This base closes a bench centrifuge and carries its drive; 20,000 a year. Heights are from the bench, x and y (rearward) from the rotor axis, in mm. The housing's skirt, 75.8 in inside radius with a flat rear at y 86.3, ends at height 7, its screw bosses at height 42 at (±52, -30) and (±42, 43). Four rubber mounts (16 tall, 5.8 bores, 0.6 squeeze) stand at (±27.5, ±11, 28.6). A 66 x 44 board with holes 4 from its edges lies at (0, 63, 13), a switch with holes 9.5 apart at (-16, -43.5, 31.4). A 3.6 x 2.6 plunger slides upright at (-31.4, -52.3), its spring seated at height 30. A latch tongue, inner face at y -68.4, may be pushed in only about 1 mm. Six feet with necks 6 wide, 2.2 long, hold the underside at height 2; the motor needs air.

The neighbours sit at many heights, so I make one ABS V0 injection moulding: a 2.2 mm tray with towers. Flame-retardant ABS suits a part that holds motor and board.

- A lip 2 mm high, 0.3 mm inside the skirt, locates the housing.
- The towers are cored from below, which keeps their walls near 1.6 mm. The housing's screws go up inside them and through 3.4 mm holes.
- The mounts' seats are 13 mm wide. Their posts rise 15.4 mm, so a washer on top squeezes each 16 mm mount by 0.6.
- The plunger's guide is 16 mm long with a flat-sided bore, so the plunger cannot turn.
- One more tower at y -62.2 stops the latch tongue after about 1.2 mm.
- Ten slots under the motor and seven under the board let air in.

CAD program (CadQuery, mm):

```python
"""Base. A tray whose lip locates the housing's skirt."""

from math import cos, radians, sin, tan
import cadquery as cq

WALL, DRAFT, GAP = 2.2, 1, 0.3
SIDES = (1, -1)
SKIRT_R = 78
SKIRT_Z = 7
TAPER = 7
TAIL_ANGLE, REAR_Y = 17, 88.5
FIT = 0.2
MOTOR_Z = 58
PLATE_T = 1.2
PLATE_DROP = 22
MOUNT_X = 27.5
MOUNT_Y = 11
MOUNT_H = 16
MOUNT_Z = MOTOR_Z - PLATE_DROP + PLATE_T / 2
MOUNTS = [(x * MOUNT_X, y * MOUNT_Y) for x in SIDES for y in SIDES]
POST_Z = MOUNT_Z + MOUNT_H / 2 - 0.6  # the washers preload the isolators
MOUNT_SEAT = 13
FOOT_H, FOOT_NECK, BOSS_D, PILOT_D, TOWER_D, TOWER_Z = 2, 6, 6, 2.4, 10, 42
FLOOR_Z = FOOT_H + WALL
FEET = [(s * x, y) for x, y in ((20, -63), (65, -10), (38, 72)) for s in SIDES]  # the front pair bears the push on the latch
BACKSTOP = (0, -62.2)  # this tower stops the latch tongue when that is pushed in
TOWERS = [(s * x, y) for x, y in ((52, -30), (42, 43)) for s in SIDES]
TIE = (44, 0)
PLUNGER_R = 61
PLUNGER_ANGLE = -121
NUB_W = 2.6
STEM_W = 3.6
GUIDE_D = 7
GUIDE_Z = 30
GUIDE_L = 16
SWITCH_AT, SWITCH_T, SWITCH_PITCH, SWITCH_PILOT, STAND_L = (-16, -43.5, 31.4), 6.4, 9.5, 1.7, 8
BOARD_L = 66
BOARD_W = 44
BOARD_Y = 63
BOARD_Z = 13
BOARD_HOLES = [(x * (BOARD_L / 2 - 4), y * (BOARD_W / 2 - 4)) for x in SIDES for y in SIDES]
PLUNGER = (PLUNGER_R * cos(radians(PLUNGER_ANGLE)), PLUNGER_R * sin(radians(PLUNGER_ANGLE)))
TOWER_TOPS = [([*TOWERS, BACKSTOP], TOWER_D, TOWER_Z), (MOUNTS, MOUNT_SEAT, MOUNT_Z - MOUNT_H / 2),
              ([PLUNGER], TOWER_D, GUIDE_Z - GUIDE_L + 2)]


def slope(angle):
    return tan(radians(angle))


def spread(shape, places):
    """Copies of a shape at several places."""
    return cq.Workplane("XY").pushPoints(places).eachpoint(lambda loc: shape.moved(loc))


def block(x0, x1, y0, y1, z0, z1, radius=0):
    """A box with draft from z0 toward z1; its upper edges along x may be rounded."""
    part = (
        cq.Workplane("XY", origin=((x0 + x1) / 2, (y0 + y1) / 2, z0))
        .rect(x1 - x0, y1 - y0)
        .extrude(z1 - z0, taper=DRAFT)
    )
    if radius:
        part = part.faces(">Z").edges("|X").fillet(radius)
    return part


def drum(radius, rear, z0, z1, taper, corner):
    """A drum with a flat-backed tail, narrowing from z0 toward z1."""
    height = abs(z1 - z0)
    c, s = cos(radians(TAIL_ANGLE)), sin(radians(TAIL_ANGLE))
    # The radial section where the round front runs into the straight side
    plane = cq.Plane(origin=(0, 0, 0), xDir=(c, s, 0), normal=(s, -c, 0))
    section = [(0, z0), (radius, z0), (radius - height * slope(taper), z1), (0, z1)]
    front = cq.Workplane(plane).polyline(section).close().revolve(180 + 2 * TAIL_ANGLE, (0, 0), (0, -1))
    side = cq.Workplane(plane).polyline(section).close().extrude(-2 * radius)
    behind = (
        cq.Workplane("YZ")
        .polyline([(rear, z0), (rear - height * slope(DRAFT), z1), (3 * rear, z1), (3 * rear, z0)])
        .close()
        .extrude(2 * radius, both=True)
    )
    part = front.union(side).union(side.mirror("YZ")).cut(behind)
    return part.faces(">Y").edges("<X or >X").fillet(corner)


def tower(d, top):
    """A round tower on the base, and the hollow that cores it from below."""
    flare = (top - FOOT_H) * slope(1.5)
    shapes = []
    for r, z in ((d / 2, top), (d / 2 - 1.6, top - 2)):
        part = (
            cq.Workplane("XZ")
            .polyline([(0, FOOT_H), (r + flare, FOOT_H), (r, z), (0, z)])
            .close()
            .revolve(360, (0, 0), (0, 1))
            .faces(">Z").edges().fillet(0.5)
        )
        shapes.append(part.val())
    return shapes


def base_tray():
    tray = drum(SKIRT_R - 4, REAR_Y - 4, SKIRT_Z + 2, FLOOR_Z, DRAFT, 1.5)
    return tray.faces("<Z").edges().fillet(1)


def tie_window():
    return block(-3, 3, -3, 3, FOOT_H, FLOOR_Z + 2.4).translate((*TIE, 0))


def stand_hollow():
    x, y, z = SWITCH_AT
    return block(x - 7.4, x + 7.4, y + SWITCH_T / 2 + 1, y + SWITCH_T / 2 + STAND_L - 1.6, FOOT_H, z - 5.5)


base = drum(SKIRT_R - 1, REAR_Y - 1, SKIRT_Z, FOOT_H, 15, 3).faces("<Z").edges().fillet(2)
base = base.union(drum(SKIRT_R - WALL - GAP, REAR_Y - WALL - GAP, SKIRT_Z, SKIRT_Z + 2, TAPER, 2))
base = base.cut(base_tray())

# Towers for housing, latch, isolators and plunger
for places, d, top in TOWER_TOPS:
    outside, hollow = tower(d, top)
    base = base.union(spread(outside, places)).cut(spread(hollow, places))
base = base.cut(cq.Workplane("XY", origin=(0, 0, TOWER_Z)).pushPoints(TOWERS).circle(1.7).extrude(-3))
guide = cq.Solid.makeCone(
    GUIDE_D / 2, GUIDE_D / 2 + 0.25, GUIDE_L - 1, cq.Vector(*PLUNGER, GUIDE_Z), cq.Vector(0, 0, -1)
)
base = base.union(cq.Workplane(obj=guide))
play = FIT + 2 * GUIDE_L * slope(DRAFT / 2)
bore = (  # the flat-sided bore keeps the plunger from turning
    cq.Workplane("XY", origin=(PLUNGER_R, 0, GUIDE_Z - GUIDE_L))
    .rect(STEM_W + play, NUB_W + play)
    .extrude(GUIDE_L, taper=DRAFT / 2)
    .rotate((0, 0, 0), (0, 0, 1), PLUNGER_ANGLE)
)
base = base.cut(bore)

# Screw posts for isolators and board
board = [(u, BOARD_Y + v) for u, v in BOARD_HOLES]
for places, top, foot in ((MOUNTS, POST_Z, MOUNT_Z - MOUNT_H / 2), (board, BOARD_Z, FLOOR_Z)):
    taper = (top - foot) * slope(0.55)
    start, down = cq.Vector(0, 0, top), cq.Vector(0, 0, -1)
    post = cq.Solid.makeCone(BOSS_D / 2 - 0.1, BOSS_D / 2 - 0.1 + taper, top - foot, start, down)
    pilot = cq.Solid.makeCone(PILOT_D / 2, PILOT_D / 2 - taper, top - foot, start, down)
    base = base.union(spread(post, places)).cut(spread(pilot, places))

# Hollow stand of the lid switch, faced square where that bears
stand = block(-9, 9, SWITCH_T / 2 - 0.6, SWITCH_T / 2 + STAND_L, FLOOR_Z - SWITCH_AT[2], -4)
base = base.union(stand.translate(SWITCH_AT))
lug = block(-2.3, 2.3, SWITCH_T / 2 - 0.15, SWITCH_T / 2 + STAND_L - 0.5, -4, 2.5).translate(SWITCH_AT)
for s in SIDES:
    base = base.union(lug.translate((s * SWITCH_PITCH / 2, 0, 0)))
base = base.cut(
    cq.Workplane("XZ", origin=SWITCH_AT)
    .rarray(SWITCH_PITCH, 1, 2, 1)
    .circle(SWITCH_PILOT / 2)
    .extrude(2 * STAND_L, both=True)
)
base = base.cut(cq.Workplane("XY", origin=SWITCH_AT).box(20, SWITCH_T, 8))
base = base.cut(stand_hollow())

# Vents, holes for the feet and a bridge for the cable tie
base = base.union(block(-2, 2, -4.5, 4.5, FLOOR_Z, FLOOR_Z + 4, 1).translate((*TIE, 0)))
base = base.cut(tie_window())
base = base.cut(
    cq.Workplane("XY", origin=(0, 0, FOOT_H)).polarArray(14, 0, 360, 10).slot2D(12, 2.5).extrude(WALL)
)
base = base.cut(
    cq.Workplane("XY", origin=(0, BOARD_Y, FOOT_H)).rarray(6, 1, 7, 1).slot2D(20, 2.5, 90).extrude(WALL)
)
base = base.cut(
    cq.Workplane("XY", origin=(0, 0, FOOT_H)).pushPoints(FEET).circle(FOOT_NECK / 2).extrude(WALL)
)

result = base
```
